Please design the back wall of a countertop cooker's cabinet. x runs right from the centreline, seen from the front; z rises from the table.

- Side panels: inner faces 425 apart.
- Deck above: its rear skirt ends at z 216, inner face 18.5 behind your outer face.
- Floor cover: comes up to z 28, with M4 screws at x 0 and ±195, 46 ahead of your outer face.
- Feet: M10 rivet nuts, body 12.9, at x ±168, 19 ahead. Plates in the corners lead up to 190 N a foot into the side panels.
- Mains gland M25 at (-172, 70); fuse holder, 12 mm, at (-115, 170).
- Breaker, face 31 × 36, at (-172, 160), M3 screws 26 above and below.
- Waste outlet, thread 33.2, at (92, 74).
- An inverter, x -121 to 49, z 28 to 138, blows warm air at you; its fan's open area is 47 cm².

Splashed and wiped daily. 1,200 a year.

One folded sheet can be the wall, the ledge for feet and floor cover, and the link to the deck. I use 304, 1.0 thick, laser cut and bent twice: a 54 mm flange forward at z 28, and an 18.5 mm flange back at z 216 that meets the skirt for welding.

The 1 mm flange would flex under 190 N a foot, but the corner plates carry that sideways, so the whole panel needn't be thicker.

Thirty slots of 40 × 5 sit behind the inverter. They open 58 cm², more than the fan's 47, and 5 mm keeps fingers out. Every opening is cut in the flat, among them 25.2 for the gland, 12.2 for the fuse holder, 34 for the outlet, 32 × 37 for the breaker, 13 for the feet's nuts, and 5.4 for clinch nuts that take the cover's screws. Edges are brushed, because hands meet them in service.

The part in build123d (millimetres):

```python
"""Rear panel. y runs back, and the outer face is at y 300."""

import math
from build123d import *

SKIN = 1.0  # this panel and the side panels
SHEET = 1.5  # deck
CLEAR = {3: 3.4, 4: 4.5, 5: 5.5, 6: 6.6, 8: 9}  # clearance holes, ISO 273
CLINCH = {3: (4.2, 6.3, 1.5), 4: (5.4, 7.9, 2)}  # self-clinching nuts: hole, body, height
DECK_W = 430
DECK_D = 640
DECK_Z = 247
SKIRT = 31
SKIRT_Z = DECK_Z - SKIRT
WELL_DEPTH = 12
BASIN_Y = -119
BASIN_DEPTH = 100
WELL_Z = DECK_Z - WELL_DEPTH
BASIN_Z = WELL_Z - BASIN_DEPTH
FOOT_H = 28
FOOT_X = 168
FOOT_Y = (-229, 281)
INSIDE_X = DECK_W / 2 - SHEET - SKIN  # inner face of the side panels
FASCIA_Y = -268
BACK_Y = 300
RAILS = (78, 54)  # return flanges of fascia and rear panel
RAIL_Y = (FASCIA_Y + RAILS[0], BACK_Y - RAILS[1])
COVER_LAP = 16
COVER_SCREWS = [(x, y) for y in (RAIL_Y[0] - COVER_LAP / 2, RAIL_Y[1] + COVER_LAP / 2) for x in (-195, 0, 195)]
VENT = (40, 5)
VENT_PITCH = (46, 10)
VENT_COUNT = (3, 10)
OUTLET_Z = 90
DRAIN_X = 92
DRAIN_HOLE = 34
DRAIN_DROP = 47
DRAIN_FALL = 2
SUMP_DEPTH = 2
WASTE_GAP = 0.8
DRAIN_Z = BASIN_Z - SUMP_DEPTH + WASTE_GAP
HOSE_KNEE_Y = 240
HOSE_EXIT_Z = DRAIN_Z - DRAIN_DROP - (HOSE_KNEE_Y - BASIN_Y) * math.tan(math.radians(DRAIN_FALL))
MAINS_X = -172  # the row of mains parts along the left wall
GLAND_AT = (MAINS_X, 70)
BREAKER_AT = (MAINS_X, 160)
FUSE_AT = (-115, 170)
BREAKER_SCREW = 26
INVERTER_AT = (-36, 130)
PLAN = Plane((0, 0, 0), (1, 0, 0), (0, -1, 0))  # x and z, seen from the front


def sheet_section(points, t, radii=None):
    """Folded sheet, t thick, to the left of a line through its corners. radii: inside radius by corner; one thickness elsewhere."""
    corners = [Vector(p) for p in points]
    ways = [(b - a).normalized() for a, b in zip(corners, corners[1:])]
    lefts = [Vector(-w.Y, w.X) for w in ways]
    with BuildSketch() as section:
        with BuildLine():
            for depth in (0, t):
                last = corners[0] + lefts[0] * depth
                for k in range(1, len(ways)):
                    before, after, inside = ways[k - 1], ways[k], (radii or {}).get(k, t)
                    r = inside + (t - depth if before.cross(after).Z > 0 else depth)
                    corner = corners[k] + (lefts[k - 1] + lefts[k]) * (depth / (1 + before.dot(after)))
                    setback = r * math.tan(math.radians(before.get_angle(after)) / 2)
                    if (corner - before * setback - last).length > 1e-6:
                        Line(last, corner - before * setback)
                    last = corner + after * setback
                    TangentArc(corner - before * setback, last, tangent=before)
                Line(last, corners[-1] + lefts[-1] * depth)
            Line(corners[0], corners[0] + lefts[0] * t)
            Line(corners[-1], corners[-1] + lefts[-1] * t)
        make_face()
    return section.sketch


def rail_holes(k):
    """Holes for the feet and the floor cover, in the flange at z 28 of the fascia (0) or of this panel (1)."""
    with BuildSketch() as holes:
        with Locations((-FOOT_X, FOOT_Y[k]), (FOOT_X, FOOT_Y[k])):
            Circle(13 / 2)
        with Locations(*COVER_SCREWS[3 * k:3 * k + 3]):
            Circle(CLINCH[4][0] / 2)
    return Pos(0, 0, FOOT_H) * holes.sketch


with BuildPart() as panel:
    extrude(Plane.YZ * sheet_section([(RAIL_Y[1], FOOT_H), (BACK_Y, FOOT_H), (BACK_Y, SKIRT_Z), (DECK_D / 2 - SHEET, SKIRT_Z)], SKIN), INSIDE_X, both=True)
    extrude(rail_holes(1), SKIN, mode=Mode.SUBTRACT)
    with BuildSketch(PLAN.offset(-BACK_Y)):
        with Locations((INVERTER_AT[0], OUTLET_Z)):
            with GridLocations(*VENT_PITCH, *VENT_COUNT):
                SlotOverall(*VENT)
        with Locations(GLAND_AT):
            Circle(25.2 / 2)  # M25 gland
        with Locations(FUSE_AT):
            Circle(12.2 / 2)
        with Locations((DRAIN_X, HOSE_EXIT_Z)):
            Circle(DRAIN_HOLE / 2)
        with Locations(BREAKER_AT):
            RectangleRounded(32, 37, 1)
            with GridLocations(1, 2 * BREAKER_SCREW, 1, 2):
                Circle(CLEAR[3] / 2)
    extrude(amount=SKIN, mode=Mode.SUBTRACT)

result = panel.part
```
